A cable harness in a 70 mm sleeve runs up the side of a robot's lower arm. One of its clamps needs a support that holds it away from the arm.

Datum: the middle between two M8 threads in a flat cast pad, 32 mm apart along the arm; x runs down the arm, and height is measured from the pad. The clamp's two M6 screws go in from aft, at x = 38 and x = 82 and 51 mm high, into an upright face 31 mm forward of the thread line. The clamp is 75 mm wide, and the harness passes 106 mm above the pad.

From x = 42 on, a lid with screw heads stands up to 4 mm above the pad's level, and mustn't be touched. The harness tugs with up to 200 N as the arm swings. Dusty hall, 200 robots a year, one support each.

One square bend joins a foot on the pad to an upright for the clamp, so this is a 6 mm S235 sheet, cut by laser and folded.

The clamp sits 60 mm down the arm from the middle of the foot, above the lid. Only the 60 mm wide foot is folded. The upright runs on past it to x = 100, and its lower edge there is 14 mm above the pad, which clears the lid's screws by 10 mm. It ends at a height of 71 mm, 20 mm above the clamp's screws.

The M6 threads are cut straight into the sheet. Six millimetres give six turns, and no loose nuts are needed behind it.

The weakest place is the foot across its two 9 mm holes, where 42 mm of width is left. A tug of 200 N at 106 mm gives 21 N m, or about 84 MPa. The inner bend radius is 8 mm. The piece is tumbled and powder coated black.

The model, in build123d:

```python
"""Upper angle. x and z start from the brief's datum; y runs aft from where the foot meets the bend, so that the two M8 threads lie at y = 23."""

import math
from functools import cache
from typing import NamedTuple
from build123d import *

SHOULDER = (-360, 680)  # x, z of axis 2
LOWER_ARM = 1200
LEAN = 10.7
DROOP = 33.7
PITCH = {4: 0.7, 5: 0.8, 6: 1, 8: 1.25, 10: 1.5, 12: 1.75, 16: 2, 20: 2.5}
TAP_DRILL = {4: 3.3, 5: 4.2, 6: 5, 8: 6.8, 10: 8.5, 12: 10.2, 16: 14, 20: 17.5}
CLEARANCE = {4: 4.5, 5: 5.5, 6: 6.6, 8: 9, 10: 11, 12: 13.5, 16: 17.5, 20: 22}
COUNTERBORE = {6: 11, 8: 14, 10: 17.5, 12: 20, 16: 27}
UP = (0, 0, 1)
DOWN = (0, 0, -1)
NEAR = (0, -1, 0)
FAR = (0, 1, 0)
FORWARD = (-1, 0, 0)
DECK = 352
HUB_TOP = 368
ARM_PADS, PAD_FACE = (335, 950), -322
HOUSING_FAR = 88
PLATE_NEAR = -385
CLAMP_EAR = 4
ANGLE_THICK = 6
ANGLE_BEND = 8


def place(x, y, z, up=UP, across=None):
    """A frame with its z along up."""
    return Location(Plane((x, y, z), across or ((0, 1, 0) if abs(up[0]) > 0.9 else (1, 0, 0)), up))


def spot(frame, x=0, y=0, z=0):
    return tuple(round(v, 4) + 0 for v in (frame * Pos(x, y, z)).position)


def way(frame, x=0, y=0, z=1):
    return tuple(round(v, 7) + 0 for v in (frame * Pos(x, y, z)).position - frame.position)


AT_SHOULDER = Pos(SHOULDER[0], 0, SHOULDER[1])
AT_ARM = AT_SHOULDER * Rot(0, LEAN, 0)
AT_ELBOW = Pos(spot(AT_ARM, z=LOWER_ARM))
AT_FOREARM = AT_ELBOW * Rot(0, -DROOP, 0)
FLIP = Rot(180, 0, 0)
ARM_BRACKETS = [AT_ARM * place(45, PAD_FACE, z, NEAR, DOWN) for z in ARM_PADS]
AT_DECK_BRACKET = place(-135, -275, DECK, UP, NEAR)
AT_GUARD = place(-112, -35, HUB_TOP + 6, UP, FAR)
AT_FORE_PLATE = AT_FOREARM * place(-250, HOUSING_FAR, 70, FAR, FORWARD)


def on_web(x, high):
    return place(x, -ANGLE_BEND, high, FAR)


CLAMPS = [AT_DECK_BRACKET * on_web(37, 134) * Rot(0, 0, -90), ARM_BRACKETS[0] * on_web(-60, 51) * Rot(0, 0, 180), ARM_BRACKETS[1] * on_web(60, 51) * Rot(0, 0, 180),
          AT_FORE_PLATE * Pos(-35, 78, ANGLE_THICK) * Rot(0, 0, -56), AT_ELBOW * place(-268, PLATE_NEAR, 178, NEAR) * Rot(0, 0, -20)]


class Hole(NamedTuple):
    at: tuple
    along: tuple
    d: float
    depth: float
    tap: float = 0
    tap_depth: float = 0
    pitch: float = 0
    reamed: bool = False
    counterbore: tuple = ()  # across, deep
    countersink: float = 0  # across, 90 degrees


class Screws(NamedTuple):
    """Screws of one size: a pattern of head faces, repeated in each of the frames. Socket heads are 12.9; all go in with threadlocker."""
    name: str
    d: int
    length: int
    grip: float
    frames: list
    pattern: list
    sunk: float = 0
    kind: str = "ISO4762"
    pitch: float = 0  # if it is fine

    def places(self, *which):
        return [self.frames[k] * p for k in which or range(len(self.frames)) for p in self.pattern]

    def names(self, *which):
        n = len(self.pattern)
        return [f"{self.name}-{k * n + i + 1}" for k in which or range(len(self.frames)) for i in range(n)]

    def seen_from(self, piece, which):
        return self.pattern if piece is None else [piece.inverse() * p for p in self.places(*which)]

    def clear(self, piece=None, *which, above=0, depth=None):
        """The holes that they pass through, in the frame of that piece."""
        bore = (COUNTERBORE[self.d], self.sunk) if self.sunk else ()
        cone = 2.25 * self.d + 2 * above if self.kind == "ISO10642" else 0
        return [Hole(spot(p, z=self.sunk + above), way(p, z=-1), CLEARANCE[self.d], depth or self.grip + self.sunk + above + 1, counterbore=bore, countersink=cone) for p in self.seen_from(piece, which)]

    def tapped(self, piece=None, *which, through=0):
        """The holes that they screw into; through: the thickness of a wall that is tapped right through."""
        pitch, core = (self.pitch, self.d - self.pitch) if self.pitch else (PITCH[self.d], TAP_DRILL[self.d])
        thread = math.ceil(max(self.length - self.grip, through) + 2.2 * pitch)
        return [Hole(spot(p, z=-self.grip), way(p, z=-1), core, thread + math.ceil(2 * pitch), self.d, thread, self.pitch) for p in self.seen_from(piece, which)]


BRACKET_FOOT_SCREWS = Screws("Angle screw", 8, 16, ANGLE_THICK, [*ARM_BRACKETS, AT_DECK_BRACKET, AT_GUARD], [Pos(x, 23, ANGLE_THICK) for x in (-16, 16)], kind="ISO7380")
CLAMP_SCREWS = Screws("Clamp screw", 6, 10, CLAMP_EAR, CLAMPS[:4], [Pos(x, 0, CLAMP_EAR) for x in (-22, 22)], kind="ISO7380")


def outline(points):
    """A closed outline in XY; a third number rounds that corner."""
    corners = [Vector(p[0], p[1]) for p in points]
    runs = []
    for k, (p, here) in enumerate(zip(points, corners)):
        if len(p) < 3 or not p[2]:
            runs.append([here])
            continue
        u, v = (corners[k - 1] - here).normalized(), (corners[(k + 1) % len(points)] - here).normalized()
        half = math.radians(u.get_angle(v)) / 2
        back = p[2] / math.tan(half)
        runs.append([here + u * back, here + (u + v).normalized() * (p[2] / math.sin(half) - p[2]), here + v * back])
    edges = []
    for run, after in zip(runs, runs[1:] + runs[:1]):
        if len(run) == 3:
            edges.append(Edge.make_three_point_arc(*run))
        if (after[0] - run[-1]).length > 1e-6:
            edges.append(Edge.make_line(run[-1], after[0]))
    face = Face(Wire(edges))
    return face if face.normal_at().Z > 0 else Face(Wire([e.reversed() for e in edges[::-1]]))


def oblong(x0, x1, y0, y1, r=0):
    return outline([(x0, y0, r), (x1, y0, r), (x1, y1, r), (x0, y1, r)])


def disc(r, at=(0, 0)):
    return Face(Wire.make_circle(r, Plane((*at, 0))))


def slab(face, start, end, draft=0, edge=0):
    """A sketch drawn up or down z from start to end; it narrows by the draft, and its far edge is rounded."""
    high = abs(end - start)
    solid = Solid.extrude_taper(face, (0, 0, high), draft) if draft else Solid.extrude(face, (0, 0, high))
    if edge:
        solid = solid.fillet(edge, solid.faces().sort_by(Axis.Z)[-1].edges())
    return Pos(0, 0, start) * (solid if end > start else solid.mirror(Plane.XY))


def across(face, start, end, draft=0, edge=0):
    """The same along y: the sketch's x and y are the piece's x and z."""
    return Plane.XZ.location * slab(face, -start, -end, draft, edge)


def half_section(points):
    return Plane.XZ.location * outline(points)


def spun(points):
    return Solid.revolve(half_section(points), 360, Axis.Z)


@cache
def hole_shape(d, depth, tap, tap_depth, is_reamed, counterbore, countersink):
    if is_reamed:
        side = [(d / 2 + 0.3, 0), (d / 2, -0.3), (d / 2, -depth), (d / 2 - 0.1, -depth), (0, -depth - 0.3 * (d - 0.2))]
    elif countersink:
        side = [(countersink / 2, 0), (d / 2, (d - countersink) / 2), (d / 2, -depth), (0, -depth - 0.3 * d)]
    else:
        wide, deep = (tap, tap_depth) if tap else counterbore or (0, 0)
        side = ([(wide / 2, 0), (wide / 2, -deep), (d / 2, -deep)] if wide else [(d / 2, 0)]) + [(d / 2, -depth), (0, -depth - 0.3 * d)]
    return spun([(0, 0.1), (tap / 2, 0.1), *side[1:]] if tap else [(0, 0), *side])


def drill(holes):
    """Drills, counterbores, taps and reams the active part."""
    add([place(*h.at, h.along) * FLIP * hole_shape(h.d, h.depth, h.tap, h.tap_depth, h.reamed, h.counterbore, h.countersink) for h in holes], mode=Mode.SUBTRACT)


class Angle(NamedTuple):
    """A bracket with one square bend."""
    thick: float
    bend: float  # inner radius
    foot: tuple  # from x, to x, length
    web: tuple  # from x, to x, height
    cutouts: list
    holes: list


def screw_holes(screws, piece=None):
    return [disc(CLEARANCE[screws.d] / 2, spot(p)[:2]) for p in screws.seen_from(piece, ())]


FOOT, FOOT_HOLES = (-30, 30, 37), screw_holes(BRACKET_FOOT_SCREWS)
UPPER_ANGLE = Angle(ANGLE_THICK, ANGLE_BEND, FOOT, (-30, 100, 71), FOOT_HOLES, CLAMP_SCREWS.tapped(ARM_BRACKETS[1], 2))
piece = UPPER_ANGLE

t, r, (x0, x1, length), (w0, w1, high) = piece[:4]
with BuildPart() as part:
    extrude(outline([(x0, 0), (x1, 0), (x1, length, 5), (x0, length, 5)]), t, UP)
    revolve(Plane.XZ.location * oblong(x0, x1, 0, t), Axis((0, 0, t + r), FORWARD), 90)
    add(across(outline([(w0, t + r), (w1, t + r), (w1, high, 6), (w0, high, 6)]), -r, -r - t))
    add([slab(cutout, 0, t) for cutout in piece.cutouts], mode=Mode.SUBTRACT)
    if piece.holes:
        drill(piece.holes)

result = part.part
```
